The part joins a ring-shaped crown gear to the upright main shaft of a feed mill.

Datum: its upper end, which bears on a 30 × 42 mm shim; lengths run down.
- The shaft is Ø30, with a seat that ends at 49 mm. A Ø45 washer and round nuts press up from below.
- The shaft has two keys to DIN 6885, 8 × 7 × 40 mm, opposite each other.
- The gear's back face lies at 21.5 mm. The gear has a Ø82 bore, a 12 mm web and eight M8 threads on a 98 mm circle, which are reached from above.
- Inside the gear's teeth there is free room to radius 49 mm below the web; the pinion's end turns just beyond.
- The shaft takes 167 N m at 341 rpm, with peaks of 187.
- Gear oil splashes all round.

We need 1,000 a year.

The keys decide the material. At 167 N m they push with 167/0.015 = 11.1 kN. Two keys never share evenly, so I count them as 1.5. With 32 mm of straight length and 2.7 mm of bearing height the pressure is 11,100/(1.5 × 32 × 2.7) = 86 N/mm², which C45 takes without hardening.

I turn the hub from bar. Bore, pilot and flange face are cut in one chucking, so the gear runs true to the shaft; the two keyways are broached right through.

The flange is Ø116 and 9 mm thick, and lies on the gear's back with eight Ø8.5 holes. Below it a pilot, 6 mm long, fits the Ø82 bore with 0.02 mm of play on the radius. The boss is up to Ø54, which leaves at least 6.2 mm of steel over the keyways. It is 50 mm long, 1 mm more than the shaft's seat, so the nuts clamp through it. An R4 fillet joins flange and boss.

CAD program (build123d, mm):

```python
"""Crown hub. Its lower end lies at z = 0 and z runs up; the brief's datum, the upper end, is at z = 50."""

from build123d import *

BASE_H = 54
WHEEL_D = 110
AXLE_D = 16
AXLE_SEAT = 2
DECK = WHEEL_D / 2 + AXLE_D / 2 - AXLE_SEAT + BASE_H
STAND_H = 246
STAND_T = 8
CASE_Z = DECK + STAND_T
STAND_TOP = CASE_Z + STAND_H + STAND_T
DROP = 13
CROWN_BACK = 42
CROWN_BORE, CROWN_PCD, CROWN_BOLTS = 82, 98, 8
GASKET_T = 0.5
QUILL_L = 80
HUB_BORE = 30
HUB_D = 54
HUB_L = 50
HUB_SHIM = 1
KEY_RISE = 3.3
KEYWAY_W = 8.06
KEY_ANGLES = (0, 180)
HUB_FLANGE_T = 9
CARRIER_Z = CASE_Z + STAND_H / 2
PINION_Z = CARRIER_Z - DROP
FOOT_Z = STAND_TOP + GASKET_T
HUB_Z = FOOT_Z - QUILL_L - HUB_SHIM - HUB_L
HUB_FLANGE = PINION_Z + CROWN_BACK - HUB_Z
CUT = Mode.SUBTRACT


def outline(*corners, on=Plane.XZ):
    """A closed sketch through corners (u, v) or (u, v, radius)."""
    points = [c[:2] for c in corners]
    area = sum(a[0] * b[1] - a[1] * b[0] for a, b in zip(points, points[1:] + points[:1]))
    with BuildSketch(on) as sketch:
        Polygon(*(points if area > 0 else points[::-1]), align=None)
        for u, v, *radius in corners:
            if radius:
                fillet(sketch.vertices().sort_by_distance((u, v, 0))[0], radius[0])
    return sketch.sketch


def panel(u0, u1, v0, v1, radius=0, on=Plane.XY):
    """A rectangle by its sides, with round corners."""
    return outline(*[(u, v, radius) if radius else (u, v) for u, v in ((u0, v0), (u1, v0), (u1, v1), (u0, v1))], on=on)


def level(z):
    return Plane.XY.offset(z)


def turn(angle):
    return Rot(0, 0, angle)


def circle_of(pcd, count, start=0):
    return [Rot(0, 0, start + 360 * k / count) * Pos(pcd / 2, 0) for k in range(count)]


def keyway_section(bore, radius=0, z=0):
    return panel(0, bore / 2 + KEY_RISE, -KEYWAY_W / 2, KEYWAY_W / 2, radius, level(z))


def keyway(bore, z0, z1, radius=0, angles=(0,)):
    for angle in angles:
        extrude(turn(angle) * keyway_section(bore, radius, z0), z1 - z0, mode=CUT)


boss, pilot, top = HUB_D / 2, CROWN_BORE / 2 - 0.02, HUB_FLANGE + HUB_FLANGE_T
with BuildPart() as part:
    revolve(outline((HUB_BORE / 2, 0), (boss - 2, 0), (boss, HUB_FLANGE - 6), (pilot - 1, HUB_FLANGE - 6), (pilot, HUB_FLANGE - 5), (pilot, HUB_FLANGE),
                    (58, HUB_FLANGE), (58, top), (boss, top, 4), (boss - 1, HUB_L), (HUB_BORE / 2 + 0.5, HUB_L), (HUB_BORE / 2, HUB_L - 0.5)), Axis.Z)
    keyway(HUB_BORE, 0, HUB_L, angles=KEY_ANGLES)
    with Locations(*circle_of(CROWN_PCD, CROWN_BOLTS)):
        Hole(8.5 / 2)

result = part.part
```
